Closes the rear of a welding robot's connector box and carries its plugs. Datum: middle of the box's opening, x to the left seen from outside, y up.

- Box: flat face 310 mm wide at its narrowest, from y = -105 to y = 108; opening 250 x 144 mm; M6 threads at (±138, ±84), (±46, ±84) and (±138, 0). A 2 mm rubber gasket lies between.
- Three connector housings at x = 92, 36 and -20, y = 0: flange 44 x 140, body behind it 34 x 110, four M4 screws each at ±16, ±65 from its middle, put in from outside.
- M20 air union at (-72, 40) and M20 cable gland at (-72, -14).
- Air regulator, 0.65 kg, on two M4 screws at (-112, 18) and (-112, 62).
- Load: heavy plugs pushed in and pulled by hand.
- Spatter and splashing water, IP54. Yearly need: 400.

This is a flat plate full of holes, so it is laser cut from S235, with the small threads then drilled and tapped in a jig.

The M4 threads set the thickness. At 4 mm they hold 4 / 0.7 = 5.7 turns, so fourteen screws need no nuts inside the box. All of them lie within the opening, where their tips have room.

The outline is 300 x 192 mm with 8 mm corners. It covers the opening by 25 mm at the sides and 24 mm above and below, for the gasket. Ten 6.6 mm holes spread the squeeze, none more than 92 mm from the next.

Each housing gets a cutout of 36 x 112 mm, 1 mm clear all round, which leaves 20 mm of steel between neighbours. The union and gland have 20.5 mm holes.

CAD program (build123d, mm):

```python
"""Connector panel.

x is as in the brief, but y is measured from the floor, 114 below the middle of the box's opening. z runs from the outer face in toward the box.
"""

import math
from dataclasses import dataclass, replace
from build123d import *

SWING = 14
G_HALF = 20.955
G_EIGHTH = 9.728
PITCH = {3: 0.5, 4: 0.7, 5: 0.8, 6: 1, 8: 1.25, G_EIGHTH: 0.907, 10: 1.5, 12: 1.75, 14: 1.5, 16: 2, G_HALF: 1.814}  # M14 has its fine pitch
CLEARANCE = {3: 3.4, 4: 4.5, 5: 5.5, 6: 6.6, 8: 9, 10: 11, 12: 13.5, 16: 17.5}
BOX_REAR = -555
SOCKET_PANEL = 4
GASKET_SQUEEZED = 1.6
SOCKET_YS, SOCKET_Z, SOCKET_CUTOUT = (92, 36, -20), 114, (-18, 18, -56, 56, 3)  # Han 24 B bulkhead housings: motors, signals, weld primary
AIR_UNION, DUMP_GLAND = (-72, 154), (-72, 100)
REGULATOR_AT = (-112, 168)


def facing(way, x=0, y=0, z=0):
    """A place whose own z points along way."""
    sign = -1 if way[0] == "-" else 1
    return Location(Plane((x, y, z), (0, 1, 0) if way[1] == "x" else (1, 0, 0), tuple(sign * (way[1] == a) for a in "xyz")))


def spots(at, points):
    return [at * Pos(*p) for p in points]


def pair(at, span):
    return spots(at, [(-span / 2, 0), (span / 2, 0)])


def corners(u, v):
    return [(su * u, sv * v) for su in (-1, 1) for sv in (-1, 1)]


def turn(angle):
    return Rot(0, 0, angle)


OVER = Rot(180, 0, 0)
BASE = turn(-SWING)
PANEL_AT = BASE * facing("+x", BOX_REAR - SOCKET_PANEL - GASKET_SQUEEZED)
SOCKETS_AT = [PANEL_AT * Pos(y, SOCKET_Z) * OVER for y in SOCKET_YS]


@dataclass
class Screws:
    """A set of screws. Their places lie on the face of the tapped piece, z toward the heads, which bear at grip.

    All go in with thread locker. A washer is part of the grip.
    """

    d: int
    length: int
    grip: float
    places: list
    kind: str = "Screw"
    washer: bool = False

    def at(self, *frames):
        return replace(self, places=[frame * p for frame in frames for p in self.places])


HERE = Location()
PANEL_SCREWS = Screws(6, 12, SOCKET_PANEL + GASKET_SQUEEZED, spots(BASE * facing("-x", BOX_REAR, 0, SOCKET_Z), [*corners(138, 84), *corners(46, 84), (138, 0), (-138, 0)]))
SOCKET_SCREWS = Screws(4, 10, 5, spots(HERE, corners(16, 65)))
REGULATOR_SCREWS = Screws(4, 8, 3, pair(PANEL_AT * Pos(*REGULATOR_AT) * OVER * Pos(0, 14) * turn(90), 44))


def outline(points):
    """A polygon; a third number rounds that corner."""
    marks = []
    for before, here, after in zip([points[-1], *points[:-1]], points, [*points[1:], points[0]]):
        p = Vector(*here[:2])
        a, b = (Vector(*before[:2]) - p).normalized(), (Vector(*after[:2]) - p).normalized()
        if len(here) > 2 and here[2]:
            half = math.acos(a.dot(b)) / 2
            reach = here[2] / math.tan(half)
            marks.append((p + a * reach, p + (a + b).normalized() * (here[2] / math.sin(half) - here[2]), p + b * reach))
        else:
            marks.append((p,))
    return joined(marks)


def joined(marks):
    edges = []
    for mark, following in zip(marks, [*marks[1:], marks[0]]):
        if len(mark) == 3:
            edges.append(Edge.make_three_point_arc(*mark))
        if (following[0] - mark[-1]).length > 1e-6:
            edges.append(Edge.make_line(mark[-1], following[0]))
    return Face(Wire(edges))


def rect(u0, u1, v0, v1, r=0):
    return outline([(u0, v0, r), (u1, v0, r), (u1, v1, r), (u0, v1, r)])


def disc(d, u=0, v=0):
    return Face(Wire.make_circle(d / 2, Plane((u, v, 0))))


def across(axis, at):
    """The sketch plane across an axis: (y, z) for x, (x, z) for y, (x, y) for z."""
    return {"x": Plane.YZ.offset(at), "y": Plane.XZ.offset(-at), "z": Plane.XY.offset(at)}[axis]


def pad(axis, sketch, start, end, draft=0, edge=0):
    """A sketch extruded along an axis; it narrows by draft toward end, where its edge is rounded."""
    way = Vector(*(math.copysign(axis == a, end - start) for a in "xyz"))
    face = across(axis, start) * sketch
    face = face if face.normal_at().dot(way) > 0 else -face
    with BuildPart() as feature:
        extrude(face, abs(end - start), dir=face.normal_at(), taper=draft)
        if edge:
            fillet(feature.faces().sort_by(Axis((0, 0, 0), way))[-1].edges(), edge)
    return feature.part


def spun(profile, axis="z", u=0, v=0):
    """A profile of (radius, place along the axis[, rounding]) revolved about an axis through (u, v)."""
    at = {"x": facing("+x", 0, u, v), "y": facing("+y", u, 0, v), "z": Pos(u, v)}[axis]
    with BuildPart() as feature:
        revolve(at * (Plane.XZ * outline(profile)), Axis(at))
    return feature.part


def rod(d, start, end, axis="z", u=0, v=0):
    return pad(axis, disc(d, u, v), start, end)


def cut(*shapes):
    add(list(shapes), mode=Mode.SUBTRACT)


def core_drill(d):
    return round(20 * (d - PITCH[d])) / 20


def thread_depth(screws):
    return math.ceil(screws.length - screws.grip + 1.5 * PITCH[screws.d])


def tap(screws, frame=HERE, through=0):
    """Tapped holes, in the piece that stands at frame: blind with the drill's point, or through that depth."""
    r, core, depth = screws.d / 2, core_drill(screws.d) / 2, thread_depth(screws)
    drilled = depth + 2 * PITCH[screws.d]
    hole = rod(screws.d, 0, -through) if through else spun([(0, 0), (r, 0), (r, -depth), (core, -depth), (core, -drilled), (0, -drilled - core * math.tan(math.radians(20)))])
    cut(*(frame.inverse() * at * hole for at in screws.places))


def marks_of(screws, frame):
    return [tuple((frame.inverse() * at).position)[:2] for at in screws.places]


def pierced(sketch, *holes):
    """A sketch less sets of holes, each (diameter, places)."""
    return (sketch - [disc(d, *p) for d, points in holes for p in points]).face()


def panel_blank():
    return pierced(rect(-150, 150, 18, 210, 8), (CLEARANCE[6], marks_of(PANEL_SCREWS, PANEL_AT)))


def panel_flat():
    return pierced(panel_blank() - [Pos(y, SOCKET_Z) * rect(*SOCKET_CUTOUT) for y in SOCKET_YS], (20.5, [AIR_UNION, DUMP_GLAND]))


with BuildPart() as panel:
    add(pad("z", panel_flat(), 0, SOCKET_PANEL))
    tap(SOCKET_SCREWS.at(*SOCKETS_AT), PANEL_AT, through=SOCKET_PANEL)
    tap(REGULATOR_SCREWS, PANEL_AT, through=SOCKET_PANEL)

result = panel.part
```
